A robot arm's wrist carries a small camera that watches the gripper. Design its mount.

The mounting face is flat, with M3 threads in two pairs: 10 mm apart across, 25 mm between the pairs along the wrist. Measure forward from the rear pair. The gripper's roll axis runs parallel to the face, 16.5 mm beneath it, and the jaws grip on that axis 134.5 mm ahead. With the jaws side by side, gripper hardware rises up to 14 mm above the axis as far as 68 mm ahead, and 8 mm from there to 118 mm ahead; its front parts leave at least 4 mm free in the middle.

The camera is a 28 mm square board with 2.2 mm holes on a 24 mm square, held on 10 mm posts. Its 110° lens stands 19 mm off the front and looks parallel to the axis. On the back sits a plug, 5 x 9 x 7 mm, soldered on, with a 3.5 mm lead that runs rearward and ends in a moulded USB plug, 16 x 8 mm.

When the wrist bends fully, the forearm comes close: stay ahead of a plane 20 mm behind the rear pair. The camera weighs under 10 g. Yearly need: 3,000.

With under 10 g to carry, the mount only has to hold the camera high enough to see the jaws. An L from 2 mm 5052 sheet does it with one laser cut and one bend.

The lens sits 31.5 mm above the mounting face, 48 mm from the roll axis. The jaws then appear about 23° off the lens axis, well inside its 55° half angle. At the front end of the gripper hardware the line of sight is about 7 mm above the axis and passes through the free middle. Where the hardware rises 14 mm, the line is still 28 mm up. With the hand rolled a quarter turn, parts of the gripper stand in this line and hide some of the view.

The upright leg is 30 mm wide, just over the board's 28 mm. It stands 9.5 mm behind the rear screws, so the forearm stays clear. The posts leave 3 mm behind the plug, and an 18 mm hole at the board's centre leads the cable out to the rear. The lead's USB plug sets this size: it is about 16.7 mm across its rounded corners and has to go through before the board is screwed on. A 15 mm hole would be ample for the lead but 1.7 mm too small for the plug.

The bracket is anodised black.

The part in CadQuery (millimetres):

```python
"""Camera bracket.

z runs forward along the wrist, with the rear screws at z = 42.5.
x is the height above the roll axis, with the mounting face at x = 16.5.
"""

import cadquery as cq

SHEET, BEND_R = 2, 2
KNEE = SHEET + BEND_R
CLOSE = {2: 2.2, 3: 3.2}  # ISO 273 fine, as the screws locate the bracket
SERVO_L = 44.4
SERVO_NOSE = 11.2
SERVO_MID = SERVO_L / 2 - SERVO_NOSE
BACK = 16.5
CRADLE_Z = (SERVO_MID - 24.5, SERVO_MID + 24.5)
HOLDER_Z = (CRADLE_Z[1], 74.5)
CAMERA_BOLTS = [(z, y) for z in (42.5, 67.5) for y in (-5, 5)]
MAST_Z, MAST_W, MAST_TOP = 33, 30, 64
CAMERA_X = 48
CAMERA_HOLES = [(x, y) for x in (-12, 12) for y in (12, -12)]

bracket = (
    cq.Workplane("XZ")
    .polyline([
        (BACK, MAST_Z),
        (MAST_TOP, MAST_Z),
        (MAST_TOP, MAST_Z + SHEET),
        (BACK + SHEET, MAST_Z + SHEET),
        (BACK + SHEET, HOLDER_Z[1] - 1.5),
        (BACK, HOLDER_Z[1] - 1.5),
    ])
    .close()
    .extrude(MAST_W / 2, both=True)
    .edges(cq.selectors.NearestToPointSelector((BACK, 0, MAST_Z)))
    .fillet(KNEE)
    .edges(cq.selectors.NearestToPointSelector((BACK + SHEET, 0, MAST_Z + SHEET)))
    .fillet(BEND_R)
    .edges(">Z and |X")
    .fillet(4)
    .edges(">X and |Z")
    .fillet(4)
)

bolt_holes = (
    cq.Workplane(cq.Plane((BACK, 0, 0), (0, 0, 1), (1, 0, 0)))
    .pushPoints(CAMERA_BOLTS)
    .circle(CLOSE[3] / 2)
    .extrude(SHEET)
)

camera_holes = (
    cq.Workplane("XY", origin=(CAMERA_X, 0, MAST_Z))
    .circle(9)  # the lead's USB plug passes through
    .pushPoints(CAMERA_HOLES)
    .circle(2.2 / 2)
    .extrude(SHEET)
)

result = bracket.cut(bolt_holes).cut(camera_holes)
```
